Design the floor and side walls that enclose the belt drive at the upper end of a robot on a 20° slope. They join a flat aluminium end plate, 520 mm wide and 213.5 mm high, on its uphill side. From the plate's outer face and bottom edge, a 1.5 mm sheet cover closes the top at 213.5 mm and the end at 112.5 mm. Its M5 screws lie 248.5 mm either side of the middle: one pair on top, 6 mm out, and two pairs in the end, 13 and 180 mm up. A foam strip 470 mm long on the cover needs a 2 mm gap at the floor's outer edge. Two M8 guide-wheel bolts pass the floor 187.5 mm either side and 51 mm out, each adjustable by 6 mm both ways; 70 mm wide brackets on the plate carry their load. Rain and sand get in and must run out. 500 are needed a year.

The case carries little itself, since the brackets take the guide wheels' load. What counts is closing a large volume cheaply and joining it to an aluminium plate. At 500 a year that means laser-cut and folded 2 mm 5052, which bends well and can be welded to the plate.

Floor and walls are one channel. Flanges 24 mm wide turn inward along the top and the outer end and hold clinch nuts for the cover's screws, in 6.4 mm holes. An M5 clinch nut needs about 7.1 mm from its hole's centre to the sheet's edge. At the brief's 6 mm out, the top pair would lie 1.1 mm too near the flange's edge at the plate, and pressing it in would bulge that edge. So this pair lies 8 mm out, and the cover's designer is asked to move the cover's two top holes out by the same 2 mm; without that, their screws won't meet the nuts. The floor's outer edge is cut back 2 mm over 472 mm for the foam. Two slots, 9 mm wide with 12 mm between their end centres, let the guide-wheel bolts move.

On the slope the floor falls toward the plate, so water collects in that corner. Five notches there, 20 mm wide and 8 mm deep, let it out. They sit beside the brackets, not under them, and must stay open when the seam is welded.

CAD program (build123d, mm):

```python
"""Upper case. On the slope its floor falls toward the end plate; the weeps there drain it.

Y = 0 is the end plate's inner face, 6 mm behind the outer face that the brief measures from; Z = 0 lies 5 mm below the plate's bottom edge.
"""

from build123d import *

CELL = 30
CLEAR = {3: 3.4, 4: 4.5, 5: 5.5, 6: 6.6, 8: 9}  # ISO 273 clearance holes
CLINCH_HOLE = {3: 4.2, 5: 6.4, 6: 8.7}
HEAD_W, HEAD_L, HEAD_H, HEAD_BOTTOM = 520, 120, 215, 5
TOP = HEAD_BOTTOM + HEAD_H
COVER_T, CASE_T, PLATE_T = 1.5, 2, 6
DECK = TOP - COVER_T  # top of the end plate and the case
CASE_FLANGE, CASE_RELIEF = 24, 5
WEEP, WEEP_X = (20, 8), (-238, -136, 0, 136, 238)  # at the upper head's low corner, on both sides of each guide bracket
COVER_SCREW_X, TOP_SCREW_Y, END_SCREW_Z = 248.5, 14, (18, 185)  # the top pair lies 8 from the flange's edge; an M5 clinch nut needs 7.1
BUTTON_Y, BUTTON_Z, BUTTON_HOLE = 62, (60, 115, 160), 22.5  # for button holes, which this case doesn't have
SEAL_L = HEAD_W - 2 * CASE_FLANGE
SEAL_GAP = 2
WHEEL_Y = -28
SHAFT_X = 187.5
GUIDE_D = 136
GUIDE_Y = WHEEL_Y + CELL / 2 + GUIDE_D / 2
GUIDE_GAP = 4
GUIDE_ADJUST = 12
X, Y, Z = Vector(1, 0, 0), Vector(0, 1, 0), Vector(0, 0, 1)
SIDES = (-1, 1)


def folded(plane, t, *corners):
    """The section of sheet t thick that is bent at an inside radius of t, from the corners of its middle line."""
    with BuildSketch(plane) as section:
        with BuildLine():
            FilletPolyline(*corners, radius=1.5 * t)
        trace(line_width=t)
    return section.sketch


def front(y=0):
    """A sketch plane with X to the right and Z up, which looks toward -Y."""
    return Plane.XZ.offset(-y)


def weeps():
    """Notches in the edge of the floor that is welded to the end plate."""
    with BuildSketch() as notches:
        with Locations(*[(x, PLATE_T) for x in WEEP_X]):
            RectangleRounded(WEEP[0], 2 * WEEP[1], 3)
    return notches.sketch


def case(buttons):
    """Floor and side walls of a head, with the flanges that the cover is screwed to. The bend reliefs at the top are welded shut"""
    t = CASE_T
    side, inner, end = (HEAD_W - t) / 2, HEAD_W / 2 - CASE_FLANGE, HEAD_L - COVER_T
    low, high, bend = HEAD_BOTTOM + t / 2, DECK - t / 2, end - 2 * t
    with BuildPart() as shell:
        extrude(folded(front(bend), t, (-inner, high), (-side, high), (-side, low), (side, low), (side, high), (inner, high)), bend - PLATE_T)
        with Locations((0, bend, HEAD_BOTTOM)):
            Box(HEAD_W - 2 * CASE_RELIEF - 2 * t, 2 * t, t, align=(Align.CENTER, Align.MIN, Align.MIN))
        with Locations((0, end, low)):  # room for the cover's seal
            Box(SEAL_L, 2 * SEAL_GAP, t, mode=Mode.SUBTRACT)
        for s in SIDES:
            extrude(folded(Plane.XY.offset(HEAD_BOTTOM + CASE_RELIEF), t, (s * side, bend - t), (s * side, end - t / 2), (s * inner, end - t / 2)), DECK - HEAD_BOTTOM - 2 * CASE_RELIEF, dir=Z)
        with Locations(*[(s * COVER_SCREW_X, TOP_SCREW_Y, DECK) for s in SIDES], *[Plane((s * COVER_SCREW_X, end, z), X, Y) for s in SIDES for z in END_SCREW_Z]):
            Hole(CLINCH_HOLE[5] / 2, t)
        with BuildSketch(Plane.XY.offset(HEAD_BOTTOM)):
            with Locations(*[(s * SHAFT_X, GUIDE_Y + GUIDE_GAP / 2) for s in SIDES]):
                SlotCenterToCenter(GUIDE_ADJUST, CLEAR[8], rotation=90)
        extrude(amount=t, mode=Mode.SUBTRACT)
        if buttons:
            with Locations(*[Plane((HEAD_W / 2, BUTTON_Y, z), Y, X) for z in BUTTON_Z]):
                Hole(BUTTON_HOLE / 2, t)
    return shell.part


with BuildPart() as shell:
    add(case(buttons=False))
    extrude(Pos(0, 0, HEAD_BOTTOM) * weeps(), CASE_T, mode=Mode.SUBTRACT)

result = shell.part
```
